- Closes the opening under a drone's tailplane through which the elevator servo is changed. It must come off in the field without harming the skin.
- Datum: servo shaft, at the inboard face of its rib.
- Opening in the polycarbonate skin: 36 mm outboard to 22 mm inboard, 18 mm forward to 32 mm aft.
- Skin surface: symmetrical section, chord 178 mm, 12.5 mm half thickness, leading edge 71 mm ahead of the shaft.
- Servo arm: points down out of the tailplane, 22 mm long, 6 mm wide, occupying 0.6 to 3.6 mm inboard of the rib. Swings ±20°.
- Pushrod: runs aft to the elevator from the arm's end, on its inboard side. The head of its screw reaches 7.9 mm inboard of the rib.
- Limits: a corner fairing starts 40 mm outboard, the elevator's opening 55 mm aft.
- Air load is slight; rain and dust. 300 a year.

To come off cleanly, the cover lies on the outside of the skin in a thin bed of silicone, which seals and can be peeled. It overlaps the opening by 4 mm on every side, making it 66 × 58 mm and ending just at the corner fairing.

It is formed from polycarbonate to the tailplane's own curve, offset by 0.18 mm for the silicone. With so little air load, 0.75 mm is thick enough, and the edge stands less than 1 mm proud of the surface. The same plastic as the skin also expands with it.

A slot 7 × 26 mm lets the arm through; some rain can enter there. The pushrod and its screw don't pass the slot, so the rod is unscrewed from the arm and swung down before the cover is peeled off. Where the arm crosses the cover, about 13 mm below the shaft, a 20° swing takes its edge 8 mm to either side, so the 13 mm half length leaves 5 mm. The slot's corners have a 2.2 mm radius, since sharp ones start cracks in PC.

The part in OpenSCAD (millimetres):

```openscad
// Tail servo cover. x runs inboard, y aft, z up; the datum, the servo shaft at its rib's inboard face, lies at (-215, 1689, 0).

$fn = 96;

SKIN_BOND = 0.18;
BUTT = SKIN_BOND / 2;  // each of two skins that meet edge to edge ends short of their parting plane
LINK = 59;
SERVO_WELL = [[-36, 22], [-18, 32]];  // from the shaft, along it and aft
SERVO_LAP = 4;
SERVO_COVER_T = 0.75;
TAIL_Y = [1618, 1796];
TAIL_HEIGHT = 12.5;
ELEVATOR_HALF = 215;
ELEVATOR_HINGE = [1748, 0];
FAR = 2500;
BELOW = [-FAR, -BUTT];

SPANS = 12;  // spans of the section's spline
STEPS = 16;  // facets in each span

// One surface of a NACA four-digit section, as points from the leading edge aft.
function outer(u, lead, trail, height) =
    let (s = u * u)
    [lead + s * (trail - lead),
     10 * abs(height) * (0.2969 * u - 0.126 * s - 0.3516 * pow(s, 2) + 0.2843 * pow(s, 3) - 0.1036 * pow(s, 4))];

function inner(u, lead, trail, height, inset) =
    let (d = outer(u + 1e-5, lead, trail, height) - outer(u - 1e-5, lead, trail, height),
         along = d / norm(d))
    outer(u, lead, trail, height) + [along[1], -along[0]] * inset;

function aerofoil(lead, trail, height, inset = 0) =
    [for (k = [0 : SPANS])
        let (p = inner(k / SPANS, lead, trail, height, inset))
        [p[0], k > 0 && k < SPANS ? sign(height) * p[1] : 0]];

// Slopes of a cubic spline through evenly spaced knots; each end takes the slope of the cubic through its four points.
function first_slopes(p) =
    let (n = len(p) - 1)
    [for (k = [0 : n])
        k == 0 ? (-11 * p[0] + 18 * p[1] - 9 * p[2] + 2 * p[3]) / 6 :
        k == n ? (11 * p[n] - 18 * p[n - 1] + 9 * p[n - 2] - 2 * p[n - 3]) / 6 :
        (p[k + 1] - p[k - 1]) / 2];

function slopes(p, m, rounds = 40) =
    rounds == 0 ? m :
    slopes(p, [for (k = [0 : len(p) - 1])
        k == 0 || k == len(p) - 1 ? m[k] :
        (3 * (p[k + 1] - p[k - 1]) - m[k - 1] - m[k + 1]) / 4], rounds - 1);

function curve(p) =
    let (m = slopes(p, first_slopes(p)), n = len(p) - 1)
    [for (k = [0 : n - 1], i = [0 : STEPS - 1])
        let (t = i / STEPS, t2 = t * t, t3 = t2 * t)
        p[k] * (2 * t3 - 3 * t2 + 1) + m[k] * (t3 - 2 * t2 + t)
            + p[k + 1] * (3 * t2 - 2 * t3) + m[k + 1] * (t3 - t2),
     p[n]];

module half_section(side, inset = 0) {
    polygon(curve(aerofoil(TAIL_Y[0], TAIL_Y[1], side * TAIL_HEIGHT, inset)));
}

module window(u, v) {
    translate([u[0], v[0]])
        square([u[1] - u[0], v[1] - v[0]]);
}

module pad(at, wide, high, radius) {
    translate(at)
        offset(r = radius)
            square([wide - 2 * radius, high - 2 * radius], center = true);
}

// The servo lies a link's length ahead of the hinge, on the section's middle line.
function servo_axis(hinge) = [hinge[0] - sqrt(pow(LINK, 2) - pow(hinge[1], 2)), 2 * hinge[1]];

function servo_well(x, hinge, lap = 0) =
    let (at = [x, servo_axis(hinge)[0]])
    [for (i = [0, 1]) [at[i] + SERVO_WELL[i][0] - lap, at[i] + SERVO_WELL[i][1] + lap]];

module arm_slot(x, hinge) {
    pad([x + 3.5, servo_axis(hinge)[0]], 7, 26, 2.2);
}

COVER_FACES = [-SKIN_BOND - SERVO_COVER_T, -SKIN_BOND];

well = servo_well(-ELEVATOR_HALF, ELEVATOR_HINGE, SERVO_LAP);

difference() {
    translate([well[0][0], 0, 0])
        rotate([90, 0, 90])
            linear_extrude(well[0][1] - well[0][0])
                difference() {
                    intersection() {
                        half_section(-1, COVER_FACES[0]);
                        window(well[1], BELOW);
                    }
                    half_section(-1, COVER_FACES[1]);
                }
    linear_extrude(4 * TAIL_HEIGHT, center = true)
        arm_slot(-ELEVATOR_HALF, ELEVATOR_HINGE);
}
```
